Distances run along the shaft from the outer face of a drive head.
- Carries a gearmotor on the head and encloses the shaft coupling.
- At the head: a 30 mm bearing seat is open to the outside, with the bearing's face 3 mm below the surface. The housing must keep the bearing in. Four M5 screws arrive through the head on a 44 mm square.
- Inside: a 14 mm shaft, then a coupling 30 mm across, from 47 to 82 mm. One clamp screw, 9.5 mm off the axis at 52.5 mm, is tightened after fitting.
- At 86 mm: the motor's flange, with a 43.94 mm pilot 2 mm long and four M5 screws on a 44 mm square.
- On one side: a cable clip on one M3 screw at 30 mm, and a filter on two M3 screws 28 mm apart at 74 mm.
- Load: a 1.1 kg motor centred at about 160 mm, and 3.5 N·m of torque.
- 40 a year.

Alignment of the two shafts is the real task, as the loads are small: 1.1 × 9.81 × 0.16 = 1.7 N·m from the motor's weight. The housing is one piece of 60 mm square 6061 bar, milled to 58 mm square, 86 mm long plus its pilot, and bored from both ends. The square leaves solid corners for the M5 threads, with 4.5 mm of metal outside each.

At the head a 29.94 mm pilot enters the bearing's own seat, so the housing centres on the bore that carries the shaft. It is 2.7 mm long and stops 0.3 mm short of the bearing, which keeps it without squeezing it.

The other end is bored to 44 mm. This takes the motor flange's pilot and leaves 7 mm round the coupling. An 8 mm floor remains, with a 24 mm hole for the shaft.

An 8 mm hole in the side lets a key reach the clamp screw. The threads for clip and filter are drilled in a jig.

The part in CadQuery (millimetres):

```python
"""Coupling housing."""

import cadquery as cq

HEAD_W = 68
MAIN_BEARING = (17, 30, 7)
HOUSING, HOUSING_R, HOUSING_L, HOUSING_BORE, HOUSING_FLOOR = 58, 3, 86, 44, 8
HOUSING_PILOT, HOUSING_SCREWS = 2.7, 44  # the bearing behind the pilot floats by 0.3
HOUSING_PILOT_D, HOUSING_SHAFT_HOLE = MAIN_BEARING[1] - 0.06, 24
MOTOR_FLANGE_T = 10
GEARHEAD_Y = HEAD_W / 2 + HOUSING_L + MOTOR_FLANGE_T
GEARHEAD_SHAFT_L = 25
COUPLING_L = 35
HUB_L = 11
HUB_SCREW = 9.5
COUPLING_Y = GEARHEAD_Y - GEARHEAD_SHAFT_L + HUB_L - COUPLING_L
SUPPRESSOR_Z = 74
SUPPRESSOR_SCREWS = 28
PITCH = {3: 0.5, 4: 0.7, 5: 0.8, 6: 1, 8: 1.25, 10: 1.5, 20: 1.5}


def tapped(plane, points, size, depth):
    """Blind threads along the plane's normal, each with the deeper drill under it."""
    mouths = cq.Workplane(plane).pushPoints(points)
    core = mouths.circle((size - PITCH[size]) / 2).extrude(depth + 3 * PITCH[size])
    return mouths.circle(size / 2).extrude(depth).union(core)


def corners(a, b, centre=(0, 0)):
    return [(centre[0] + i * a / 2, centre[1] + j * b / 2) for i in (-1, 1) for j in (-1, 1)]


BOTTOM = cq.Plane(origin=(0, 0, 0), xDir=(1, 0, 0), normal=(0, 0, 1))
TOP = cq.Plane(origin=(0, 0, HOUSING_L), xDir=(1, 0, 0), normal=(0, 0, -1))
SIDE = cq.Plane(origin=(-HOUSING / 2, 0, 0), xDir=(0, 1, 0), normal=(1, 0, 0))

HOUSING_HOLES = [tapped(end, corners(HOUSING_SCREWS, HOUSING_SCREWS), 5, 13) for end in (BOTTOM, TOP)]
HOUSING_KEYHOLE = (  # the key reaches the hub's screw
    cq.Workplane("XZ", origin=(-HUB_SCREW, HOUSING / 2, COUPLING_Y + HUB_L / 2 - HEAD_W / 2))
    .circle(8 / 2)
    .extrude(12)
)
CLIP_HOLE = cq.Workplane(SIDE).center(0, 30).circle(3 / 2).extrude(7.2)
SUPPRESSOR_THREADS = tapped(SIDE, [(s * SUPPRESSOR_SCREWS / 2, SUPPRESSOR_Z) for s in (-1, 1)], 3, 6)

housing = (
    cq.Workplane("XY")
    .box(HOUSING, HOUSING, HOUSING_L, centered=(True, True, False))
    .edges("|Z")
    .fillet(HOUSING_R)
    # enters the head's bearing seat and keeps the bearing
    .faces("<Z")
    .workplane(origin=(0, 0, 0))
    .circle(HOUSING_PILOT_D / 2)
    .extrude(HOUSING_PILOT)
    .faces(">Z")
    .workplane(origin=(0, 0, HOUSING_L))
    .cskHole(HOUSING_BORE, HOUSING_BORE + 1, 90, depth=HOUSING_L - HOUSING_FLOOR)
    .faces("<Z")
    .workplane(origin=(0, 0, -HOUSING_PILOT))
    .hole(HOUSING_SHAFT_HOLE)
)

for holes in (*HOUSING_HOLES, HOUSING_KEYHOLE, CLIP_HOLE, SUPPRESSOR_THREADS):
    housing = housing.cut(holes)

result = housing
```
